A prosthetic hand must open when its drive fails. This part keeps a gear drum from turning until a lever draws it out. It lies on a radius of the drum, and distances are from the drum's axis, in mm.

- The drum has a groove 4 wide with its floor at 10.5. In the floor are stop holes, 2.1 across and 1.8 deep.
- The chassis guides the part in a 2.6 bore, interrupted by an open window from 14.7 to 25.0.
- A spring, 3.0 inside and 3.7 outside, stands on the window's outer wall and must push the part inward at 16.0. It is fitted through the window.
- The lever is 1.5 thick and lies 2.55 to 4.05 beside the part's axis. It pushes outward at 30.7, by 1.8.
- The drum may be loaded with 1.0 N m when the part is drawn.
- 300 a year, greased.

The 1.8 mm stroke limits how deep the tip can sit. It reaches in to 8.9 mm from the drum's axis, 1.6 mm below the groove's floor, and comes free with 0.2 mm to spare.

The drum presses on the tip at the mouth of the stop hole, with about 1,000/10.5 = 95 N at 1.0 N m. A straight tip would drag by friction, so this one tapers by 6 degrees a side from 2 mm. The load then helps to push it out. The shank is pressed against its bore at least as hard and rubs there too, so the load cannot do so alone while friction is above tan 3° = 0.052. Greased steel has about 0.1, and the spring adds to that.

The shank is 2.5 mm for the 2.6 mm bore. A 1.9 mm groove takes a standard clip inside the window, and the spring pushes on that clip, so pin and spring go in separately.

The lever runs beside the pin, so the head is 7.2 mm across and overlaps it by 1 mm. All of this is round and is turned in one piece from 42CrMo4.

CAD program (FreeCAD, mm):

```python
"""Release pin. Its tip is tapered, so that the drum's load helps to push it out, but not by itself.
Drawn along z, which points inward; the drum's axis crosses it at z = 6.5."""

import math
import FreeCAD as App
import Part
from FreeCAD import Vector

EDGE = 0.3  # lead-in chamfer
RELEASE_D = 2.5
RELEASE_TIP_X = -2.4
RELEASE_HEAD_X = -24.2
RELEASE_TIP = 2, 1.7, 6  # across at its root, long, degrees of taper
CLIP, CLIP_X = (1.9, 4.5, 0.5), -9.5


def profile(points):
    """Half the section of a turned piece, as (radius, z); a third number chamfers that corner."""
    outline = []
    for before, here, after in zip(points[-1:] + points[:-1], points, points[1:] + points[:1]):
        corner = Vector(here[0], 0, here[1])
        if len(here) > 2:
            for other in (before, after):
                along = Vector(other[0], 0, other[1]) - corner
                outline.append(corner + along * (here[2] / along.Length))
        else:
            outline.append(corner)
    return Part.Face(Part.makePolygon(outline + outline[:1]))


r, groove, (root, long, taper) = RELEASE_D / 2, CLIP[0] / 2, RELEASE_TIP
pin = profile([
    (0, RELEASE_HEAD_X - 1.2),
    (3.6, RELEASE_HEAD_X - 1.2, EDGE),
    (3.6, RELEASE_HEAD_X),
    (r, RELEASE_HEAD_X),
    (r, CLIP_X - 0.05),
    (groove, CLIP_X - 0.05),
    (groove, CLIP_X + CLIP[2]),
    (r, CLIP_X + CLIP[2]),
    (r, RELEASE_TIP_X - long),
    (root / 2, RELEASE_TIP_X - long),
    (root / 2 - long * math.tan(math.radians(taper)), RELEASE_TIP_X, 0.15),
    (0, RELEASE_TIP_X),
]).revolve(Vector(0, 0, 0), Vector(0, 0, 1), 360)

result = pin
Part.show(result)
```
